We need a wall that closes the heater bay of a vertical furnace at the front, and the same wall again at the rear.

Each opening is 798.4 mm wide between posts and 1,006.7 mm high between rails, all welded steel tube with 3 mm corner radii. The heater's deck ends 6 mm short of the rails' outer faces, and the wall must stand outside it.

Measure from the opening's middle and its lower edge. At the front, two 9.5 mm water pipes pass through 984 mm up, 140 and 167 mm to the right. They belong to a separate cabinet and may sit a few millimetres out. The front wall also steadies:
- heater cables, 325 mm left, at 174 mm and every 220 mm above, four places
- thermocouple leads, 375 mm left, at 294, 514 and 734 mm
- water hoses, 200 mm right, at 284 and 684 mm

Open holes are allowed at the rear. It is clean-room equipment; 300 walls a year.

The wall carries only its own 9.5 kg and some cables and hoses, so it is a flat sheet of 1.52 mm DC01, laser cut, welded into the frame and powder coated with it.

It is 796.4 x 1,004.7 mm, 1 mm smaller than the opening on every side, and meets posts and rails edge on. Between the tubes' corner radius and the deck there are only 3 mm. A flat sheet fits that strip; a folded flange would not.

A sheet of the opening's full size has no play, and a welded frame that comes out even 1 mm small keeps it out. With 1 mm on every side it enters a frame that is up to 2 mm small; the welds bridge the gap.

The two pipe holes are 22 mm. Round a 9.5 mm pipe that leaves 6 mm all round, which takes up the scatter between the two units. The pipes are 27 mm apart, so 5 mm of sheet remains between the holes.

Cables and hoses are held by ties through nine pairs of slots, each 6 x 3.5 mm. They are cut with the outline, so no clips have to be bought or welded on.

Front and rear are cut alike. The rear wall has holes that it does not use, but there is only one part to cut and stock.

The part in build123d (millimetres):

```python
"""Upper bulkhead."""

import math
from build123d import *

UP, DOWN, LEFT, RIGHT, FRONT, BACK = (0, 0, 1), (0, 0, -1), (-1, 0, 0), (1, 0, 0), (0, -1, 0), (0, 1, 0)
CUT = Mode.SUBTRACT


class Room:
    """The box that a piece or a feature fills. A piece's origin is the low corner of its room."""
    def __init__(self, x0, x1, y0, y1, z0, z1):
        self.x0, self.x1, self.y0, self.y1, self.z0, self.z1 = x0, x1, y0, y1, z0, z1

    @property
    def at(self):
        return Pos(self.x0, self.y0, self.z0)

    @property
    def size(self):
        return (self.x1 - self.x0, self.y1 - self.y0, self.z1 - self.z0)

    @property
    def mid(self):
        return Vector(self.x0 + self.x1, self.y0 + self.y1, self.z0 + self.z1) / 2

    def grown(self, x=0, y=0, z=0):
        return Room(self.x0 - x, self.x1 + x, self.y0 - y, self.y1 + y, self.z0 - z, self.z1 + z)

    def but(self, **faces):
        now = {"x0": self.x0, "x1": self.x1, "y0": self.y0, "y1": self.y1, "z0": self.z0, "z1": self.z1}
        return Room(**(now | faces))


class Screws:
    """A pattern of like screws: where their heads sit, and the grip that they pass before the thread."""
    def __init__(self, standard, m, length, grip, places):
        self.standard, self.m, self.length, self.grip, self.places = standard, m, length, grip, places

    @property
    def name(self):
        return f"{self.standard} {'' if self.standard == 'TAPPING' else 'M'}{self.m}x{self.length}"

    @property
    def piece(self):
        return self.name.replace(self.standard, {CAP: "Cap screw", BUTTON: "Button screw", PAN: "Pan screw", TAPPING: "Tapping screw"}[self.standard])

    def repeated(self, frames):
        return Screws(self.standard, self.m, self.length, self.grip, on(frames, *self.places))

    def within(self, room):
        return Screws(self.standard, self.m, self.length, self.grip, [place for place in self.places if room.x0 < place.position.X < room.x1])


CAP, BUTTON, PAN, TAPPING = "ISO4762", "ISO7380", "ISO7045", "TAPPING"


def facing(way, x, y, z):
    """A place whose z axis points that way; on a wall its y axis points up."""
    return Location(Plane((x, y, z), x_dir=RIGHT if way[2] else (-way[1], way[0], 0), z_dir=way))


def screws(standard, m, length, grip, way, xs, ys, zs):
    """Screws at every crossing of these coordinates."""
    xs, ys, zs = (v if isinstance(v, (list, tuple)) else [v] for v in (xs, ys, zs))
    return Screws(standard, m, length, grip, [facing(way, x, y, z) for x in xs for y in ys for z in zs])


def on(frames, *places):
    """These places in each of the frames."""
    return [frame * place for frame in frames for place in places]


def pair(middle, apart):
    return (middle - apart / 2, middle + apart / 2)


def row(first, pitch, count):
    return [first + k * pitch for k in range(count)]


def centred(wide, high, z0, z1, x=0, y=0):
    return Room(*pair(x, wide), *pair(y, high), z0, z1)


def shifts(xs=(0,), ys=(0,), zs=(0,)):
    return [Pos(x, y, z) for x in xs for y in ys for z in zs]


SKIN = 1.52
SHEET = 1.9
STOUT = 2.28
STRAP = 3.04
PLATE_5 = 4.76
PLATE_10 = 9.53
PLATE_13 = 12.7
PLATE_16 = 15.88
PLATE_19 = 19.05
WIDTH = 1500
DEPTH = 600  # of the utility unit
BASE_Z, SPLIT_Z, TOP_Z = 60, 1250, 2475  # underside, seam between the cabinets, roof
X0, X1 = pair(0, WIDTH)
POST = 50.8
RAIL = 38.1
BAY_X1 = 164
RACK_X0, RACK_X1 = BAY_X1 + POST, X1 - POST  # the instrument bay
SILL_Z = BASE_Z + RAIL
REAR_Y = DEPTH - RAIL
WALL_Y = REAR_Y - SKIN  # inner face of the back skins
FASCIA_Z = 950
SHELF_Z = 545
CONTROL_FLOOR = Room(X0 + 10, X1 - 10, RAIL, WALL_Y, SILL_Z, SILL_Z + STOUT)
PANEL_RAIL = Room(*pair(0, 19.05), WALL_Y - 19.05, WALL_Y, 0, 970)  # carries the power plate, and the gas panel
POWER_PLATE = Room(RACK_X0 + 30, RACK_X1 - 30, PANEL_RAIL.y0 - STOUT, PANEL_RAIL.y0, 170, 1160)
RELAY_PLATE = Room(-668, -552, 215, 275, SHELF_Z, 860)
GAS_X1 = 425
GAS_ROOF = Room(X0, GAS_X1, 0, DEPTH, TOP_Z - SKIN, TOP_Z)
GAS_LEFT_SKIN = Room(X0, X0 + SKIN, 0, DEPTH, SPLIT_Z, GAS_ROOF.z0)
PORT_Z = 1335
WATER_TOP = 2400
WATER_X = (140, 167)
GAS_PANEL = Room(-547, 90, 250, PANEL_RAIL.y0, 1280, 2265)
PANEL_Y = GAS_PANEL.y1 - SKIN
AIR_PLATE = Room(GAS_LEFT_SKIN.x1, -615, 400, 400 + PLATE_5, 1400, 1810)
TUBE, TUBE_WALL, MAIN_W, BAY = 50.8, 3, 900, 650
INNER_X, PORT_Y = MAIN_W / 2 - TUBE, DEPTH + 3 * BAY + TUBE
MAIN_ROOF = Room(*pair(0, MAIN_W), DEPTH, PORT_Y, TOP_Z - SKIN, TOP_Z)
FLOOR_Z, DECK_Z, EAVE_Z = BASE_Z + TUBE, 1416, MAIN_ROOF.z0 - TUBE
LEVELS = (BASE_Z, DECK_Z - TUBE, EAVE_Z)  # undersides of the rails
MAIN_FOOT_PLATE = Room(-MAIN_W / 2, -INNER_X, DEPTH, DEPTH + TUBE, BASE_Z, BASE_Z + PLATE_10)
MAIN_POST = MAIN_FOOT_PLATE.but(z0=MAIN_FOOT_PLATE.z1, z1=MAIN_ROOF.z0)
SIDE_RAIL = MAIN_POST.but(y0=DEPTH + TUBE, y1=DEPTH + BAY, z0=0, z1=TUBE)
CROSS_RAIL = Room(-INNER_X, INNER_X, DEPTH, DEPTH + TUBE, 0, TUBE)
LOWER_BULKHEAD = CROSS_RAIL.but(y0=DEPTH + TUBE_WALL, y1=DEPTH + TUBE_WALL + SKIN, z0=FLOOR_Z, z1=LEVELS[1])
UPPER_BULKHEAD = LOWER_BULKHEAD.but(z0=DECK_Z, z1=EAVE_Z)
WELD_GAP = 1  # on every side, so that the sheet enters a frame that comes out small
ROBOT_Y = 1382
RACK_Y0 = 1765
SHOULDER_Y = 2185
COLUMN_Y = 2310
COLUMN_FACE_X = -22  # centres the cassette lift's cover in the port
SPINE_RAIL = Room(COLUMN_FACE_X - PLATE_16 - TUBE + 6, COLUMN_FACE_X - PLATE_16 + 6, SIDE_RAIL.y0 + 2 * BAY, SIDE_RAIL.y1 + 2 * BAY, 0, TUBE)
ROBOT_SEAT = Pos(INNER_X - PLATE_13, MAIN_POST.mid.Y + BAY) * Rot(Z=90)
CASSETTE_SEAT = Pos(COLUMN_FACE_X - PLATE_16, COLUMN_Y) * Rot(Z=-90)
SCREW_Y = 28
SADDLE_HIGH = 200
SADDLE_Y0 = 30
SADDLE_Y1 = 54


class Lift:
    def __init__(self, seat, half, top, rails, screw, lead, low, stroke, drawn):
        self.seat = seat
        self.half = half  # half the column's width
        self.top = top  # of the column
        self.rails = rails
        self.screw = screw
        self.lead = lead
        self.low = low  # the saddle's underside at the foot of the stroke
        self.stroke = stroke
        self.drawn = drawn  # how far up it stands

    @property
    def face(self):
        return self.seat * Pos(Y=PLATE_16)

    @property
    def shoulder(self):
        return self.low + self.stroke + SADDLE_HIGH + 20

    @property
    def saddle(self):
        return self.face * Pos(Z=self.low + self.drawn)

    @property
    def nut(self):
        """The ball nut's diameter, length, flange diameter and bolt circle."""
        return (36, 51, 58, 47) if self.lead == 5 else (39, 47, 62, 50)

    def on_screw(self, z):
        return self.face * Pos(self.screw, SCREW_Y, z)


ROBOT_LIFT = Lift(ROBOT_SEAT, 70, 1220, (46,), -22, 20, 145, 735, 60)
CASSETTE_LIFT = Lift(CASSETTE_SEAT, 70, EAVE_Z - 8, (46,), -22, 20, 144, 1712, 830)
SADDLE = Room(-60, 160, SADDLE_Y0, SADDLE_Y1, 0, SADDLE_HIGH)
SADDLE_STEP = SADDLE.but(x0=70, z0=122)
ZONE_HIGH = 220


class Rotary:
    """An air rotary table: its body, its table's diameter and top, and the screws of its feet."""
    def __init__(self, body, table, top, feet):
        self.body, self.table, self.top, self.feet = body, table, top, feet


ROBOT_BEAM_Z = ROBOT_LIFT.low + ROBOT_LIFT.drawn + SADDLE_STEP.z0 + PLATE_19
TURNTABLE = Pos(0, ROBOT_Y, ROBOT_BEAM_Z) * Rot(Z=90)
TURNTABLE_HIGH = 55
HEAD = TURNTABLE * Pos(Z=TURNTABLE_HIGH + PLATE_10)
BEAM_Z = CASSETTE_LIFT.low + CASSETTE_LIFT.drawn + SADDLE_STEP.z0 + PLATE_19
LANE_X = (-205, 205)
ARM_BEAM = Room(-300, 300, *pair(SHOULDER_Y, 70), BEAM_Z - PLATE_19, BEAM_Z)
RACK_X = INNER_X - SKIN
SWIVEL_Z = 480
SWIVEL_ARM = 90
SWIVEL_DRIVE = Rotary(centred(50, 92, 0, 34), 45, 47, screws(CAP, 5, 20, 13, UP, 0, (-32, 32), 13))
SWIVEL_FLOOR = PLATE_10 - 2  # under the cassette
SWIVELS = shifts(LANE_X, (RACK_Y0 - SWIVEL_ARM,), (SWIVEL_Z,))
SWIVEL_DRIVES = [place * Pos(Z=-SWIVEL_FLOOR - SWIVEL_DRIVE.top) * Rot(Z=a) for place, a in zip(SWIVELS, (90, -90))]
SWIVEL_BRACKET = Room(-28, 28, -50, RACK_X - LANE_X[1], -40, 0)


def aimed(way, along, x, y, z):
    """A place whose z axis points that way, and its x axis along the other."""
    return Location(Plane((x, y, z), x_dir=along, z_dir=way))


CONDUIT_GLAND, HEATER_GLAND = (facing(BACK, x, LOWER_BULKHEAD.y1, z) for x, z in ((-280, 900), (-325, 1110)))
DECK_WAYS = {"thermocouples": (-375, 24), "heater": (-325, 44), "leak": (-245, 14), "water up": (-200, 26), "water down": (200, 26), "elevator": (315, 30)}
LANES = {"air": -275, "drives": -248, "signals": -220, "fans": -192}
MAST_LANES, CHAIN_X = {"fans": 14, "signals": 24, "drives": 36}, 72
CHAIN = centred(28, 20, 0, 0)
CHAIN_R = 48
CHAIN_DROP = 75
CHAIN_SPARE = 15
CHAIN_SPAN = STOUT + CHAIN.size[1] + 2 * CHAIN_R + 2  # from the mast's back to the beam's edge


class Feed:
    """The mast and the hanging energy chain that serve a lift's beam."""
    def __init__(self, lift, mast, top, beam):
        self.lift = lift
        self.mast = mast
        self.top = top
        self.beam = beam  # its top, as drawn

    @property
    def fixed(self):
        """The chain's fixed end, in the mast's frame."""
        return Pos(CHAIN_X, STOUT + CHAIN.y1, self.beam - CHAIN_DROP - self.lift.drawn + self.lift.stroke / 2)

    @property
    def moving(self):
        return Pos(CHAIN_X, STOUT + CHAIN.y1 + 2 * CHAIN_R, self.beam - CHAIN_DROP)

    @property
    def bend_z(self):
        return self.beam - CHAIN_DROP - self.lift.drawn / 2 - CHAIN_SPARE

    @property
    def long(self):
        return self.lift.stroke / 2 + 2 * CHAIN_SPARE + math.pi * CHAIN_R


ROBOT_FEED = Feed(ROBOT_LIFT, Pos(INNER_X, ROBOT_SEAT.position.Y + SADDLE.x1 + CHAIN_SPAN) * Rot(Z=180), DECK_Z - 10, ROBOT_BEAM_Z)
CASSETTE_FEED = Feed(CASSETTE_LIFT, Pos(SPINE_RAIL.x1, ARM_BEAM.y0 - CHAIN_SPAN), EAVE_Z + 30, BEAM_Z)


def ties(name, way, along, xs, ys, zs, frame=Pos()):
    """Places of cable ties on a face that looks that way, numbered from 1."""
    xs, ys, zs = (v if isinstance(v, (list, tuple)) else [v] for v in (xs, ys, zs))
    return {f"{name}{k}": frame * aimed(way, along, *spot) for k, spot in enumerate(((x, y, z) for x in xs for y in ys for z in zs), 1)}


def mast_ties(name, feed, *above):
    end = feed.fixed.position.Z
    return ties(f"{name} mast", BACK, UP, MAST_LANES["drives"], STOUT, (220, (250 + end) / 2, end + 30, *above), feed.mast) | ties(f"{name} chain", BACK, DOWN, CHAIN_X, STOUT, end + 45, feed.mast)


TRUNK_Z, HEATER_WAY_Z = 1030, HEATER_GLAND.position.Z
SLOT_TIES = {  # through a pair of slots or holes
    "Control back skin-1": (ties("riser", FRONT, UP, 130, WALL_Y, (740, 955)) | ties("trunk", FRONT, LEFT, (30, -90, -210, -420), WALL_Y, TRUNK_Z) | ties("drop", FRONT, DOWN, -160, WALL_Y, 900)
                            | ties("heater way", FRONT, LEFT, (60, -130), WALL_Y, HEATER_WAY_Z) | ties("analyser way", FRONT, UP, -425, WALL_Y, (440, 790))
                            | ties("fan feed", FRONT, RIGHT, (-460, -260), WALL_Y, 250) | ties("fans up", FRONT, UP, -200, WALL_Y, 440) | ties("conduit", FRONT, LEFT, 100, WALL_Y, 570)
                            | ties("backup loop", FRONT, DOWN, 100, WALL_Y, 400)),
    "Control floor-1": ties("floor", UP, LEFT, row(300, -290, 4), 520, CONTROL_FLOOR.z1),
    "Power plate-1": (ties("neutral", FRONT, UP, 632, POWER_PLATE.y0, (450, 750, 1050)) | ties("plate side", FRONT, DOWN, 275, POWER_PLATE.y0, 950) | ties("plate", FRONT, RIGHT, 330, POWER_PLATE.y0, 885)
                      | ties("servo feed", FRONT, UP, 380, POWER_PLATE.y0, (400, 580)) | ties("stop across", FRONT, RIGHT, (470, 560), POWER_PLATE.y0, 615) | ties("stop down", FRONT, DOWN, 595, POWER_PLATE.y0, 550)),
    "Fascia shelf-1": (ties("shelf", UP, FRONT, 146, (280, 130), FASCIA_Z) | ties("fan way", UP, FRONT, -575, (270, 80), FASCIA_Z)
                       | ties("under shelf", DOWN, LEFT, (100, -100, -290), 280, FASCIA_Z - SKIN)),
    "Terminal plate-1": ties("fuses", BACK, UP, -625, RELAY_PLATE.y0 + SHEET, (660, 845)),
    "Gas panel-1": (ties("flow", FRONT, RIGHT, (-310, -135), PANEL_Y, 1845) | ties("pressure", FRONT, LEFT, (40, -120, -250, -330), PANEL_Y, 1685) | ties("air", FRONT, RIGHT, (-515, -355), PANEL_Y, PORT_Z)),
    "Air plate-1": ties("pilot", FRONT, UP, -660, AIR_PLATE.y0, 1795) | ties("main air", FRONT, DOWN, -700, AIR_PLATE.y0, 1440),
    "Lower bulkhead-1": (ties("main air down", BACK, DOWN, -250, LOWER_BULKHEAD.y1, 1180) | ties("main air low", BACK, DOWN, -335, LOWER_BULKHEAD.y1, (780, 300))
                         | ties("drives down", BACK, DOWN, -280, LOWER_BULKHEAD.y1, (600, 330)) | ties("signals down", BACK, DOWN, -235, LOWER_BULKHEAD.y1, (510, 280))
                         | ties("fans down", BACK, DOWN, LANES["fans"], LOWER_BULKHEAD.y1, (460, 240)) | ties("signals up", BACK, UP, -215, LOWER_BULKHEAD.y1, (840, 1220))
                         | ties("sealed way", BACK, RIGHT, (-100, 250), LOWER_BULKHEAD.y1, 1260) | ties("elevator way", BACK, RIGHT, (0, 220), LOWER_BULKHEAD.y1, 900)
                         | ties("elevator up", BACK, UP, DECK_WAYS["elevator"][0], LOWER_BULKHEAD.y1, 1100) | ties("probes low", BACK, UP, DECK_WAYS["thermocouples"][0], LOWER_BULKHEAD.y1, 1150)),
    "Upper bulkhead-1": (ties("zone", BACK, UP, DECK_WAYS["heater"][0], UPPER_BULKHEAD.y1, row(1590, ZONE_HIGH, 4)) | ties("probes", BACK, UP, DECK_WAYS["thermocouples"][0], UPPER_BULKHEAD.y1, row(1710, ZONE_HIGH, 3))
                         | ties("water", BACK, DOWN, DECK_WAYS["water down"][0], UPPER_BULKHEAD.y1, (2100, 1700))),
    "Cable tray-1": {name: place for lane, x in LANES.items() for name, place in ties(f"tray {lane}", UP, BACK, x, (780, 1120, 1440, 1740, 2035), FLOOR_Z + SKIN).items()},
    "Bay floor-1": ties("elevator home", UP, BACK, 280, 1190, BASE_Z),
    "Bay floor-2": (ties("bay", UP, RIGHT, (0, 240), 1510, BASE_Z) | ties("swivel way", UP, RIGHT, 40, 1620, BASE_Z) | ties("home way", UP, LEFT, (230, 10), 1344, BASE_Z)
                    | ties("field", UP, BACK, -140, (1560, 1690), BASE_Z) | ties("stand", UP, BACK, -80, 1830, BASE_Z) | ties("switch way", UP, RIGHT, 110, 1735, BASE_Z)),
    "Bay floor-3": ties("cassette home", UP, BACK, -110, 2150, BASE_Z) | ties("port floor", UP, FRONT, -330, 2400, BASE_Z),
    **{f"Swivel bracket-{k}": ties(f"{side} swivel", BACK, UP, drive.position.X, drive.position.Y + SWIVEL_BRACKET.x1, drive.position.Z - 28)
       for k, (side, drive) in enumerate(zip(("left", "right"), SWIVEL_DRIVES), 1)},
    "Robot mast-1": mast_ties("robot", ROBOT_FEED, 950, 1220),
    "Stocker mast-1": (mast_ties("stocker", CASSETTE_FEED, 1500, 1900, 2200) | ties("mast signals", BACK, UP, MAST_LANES["signals"], STOUT, row(260, 340, 7), CASSETTE_FEED.mast)
                       | ties("mast fans", BACK, UP, MAST_LANES["fans"], STOUT, row(200, 340, 7), CASSETTE_FEED.mast)),
    "Front rack wall-1": ties("wall top", LEFT, BACK, -INNER_X, (2175, 2340), 2400) | ties("wall", LEFT, DOWN, -INNER_X, 2485, (2280, 1880, 1630)),
    "Robot beam-1": ties("robot beam", DOWN, LEFT, 200, ROBOT_Y + 36, ROBOT_BEAM_Z - PLATE_19),
    "Head base-1": ties("head", UP, FRONT, 0, (-50, -95), 0, HEAD),
    "Arm beam-1": (ties("beam", DOWN, LEFT, -60, SHOULDER_Y, ARM_BEAM.z0) | ties("left beam", DOWN, RIGHT, -185, SHOULDER_Y + 12, ARM_BEAM.z0)
                   | ties("right beam", DOWN, LEFT, 160, SHOULDER_Y, ARM_BEAM.z0)),
}


def datum(room):
    """Features are placed by the layout's sizes, while the piece keeps its origin at its own corner."""
    return Locations(room.at.inverse())


def section_plane(axis, at):
    """The sketch plane across an axis; its own axes are the next two (x: y, z; y: z, x; z: x, y)."""
    return {"x": Plane.YZ, "y": Plane.ZX, "z": Plane.XY}[axis].offset(at)


def block(room, mode=Mode.ADD, r=0, axis="z"):
    """A block or a pocket, with the edges along the axis rounded by r."""
    k = "xyz".index(axis)
    u, v, mid = (k + 1) % 3, (k + 2) % 3, tuple(room.mid)
    with BuildPart(mode=Mode.PRIVATE) as feature:
        with BuildSketch(section_plane(axis, (room.x0, room.y0, room.z0)[k])), Locations((mid[u], mid[v])):
            RectangleRounded(room.size[u], room.size[v], r) if r else Rectangle(room.size[u], room.size[v])
        extrude(amount=room.size[k])
    add(feature.part, mode=mode)


def barrel(d, z0, z1, *places, mode=Mode.ADD):
    """A cylinder along the z axis of each place."""
    with Locations(*[place * Pos(Z=(z0 + z1) / 2) for place in places or [Pos()]]):
        Cylinder(d / 2, abs(z1 - z0), mode=mode)


def bore(d, z0, z1, *places):
    barrel(d, z0, z1, *places, mode=CUT)


def tie_slots(copy, thick, frame=Pos()):
    """Two slots for each cable tie, or two holes in a plate; the copy stands in this frame."""
    with Locations(*on(on([frame.inverse()], *SLOT_TIES[copy].values()), *shifts(ys=(-5, 5)))):
        block(centred(6, 3.5 if thick < STRAP else 4, -thick, 0), CUT) if thick < PLATE_5 else bore(5.5, -thick, 0)


with BuildPart() as sheet, datum(UPPER_BULKHEAD):
    block(UPPER_BULKHEAD.grown(x=-WELD_GAP, z=-WELD_GAP))
    bore(22, 0, SKIN, *(facing(BACK, x, UPPER_BULKHEAD.y0, WATER_TOP) for x in WATER_X))
    tie_slots("Upper bulkhead-1", SKIN)

result = sheet.part
```
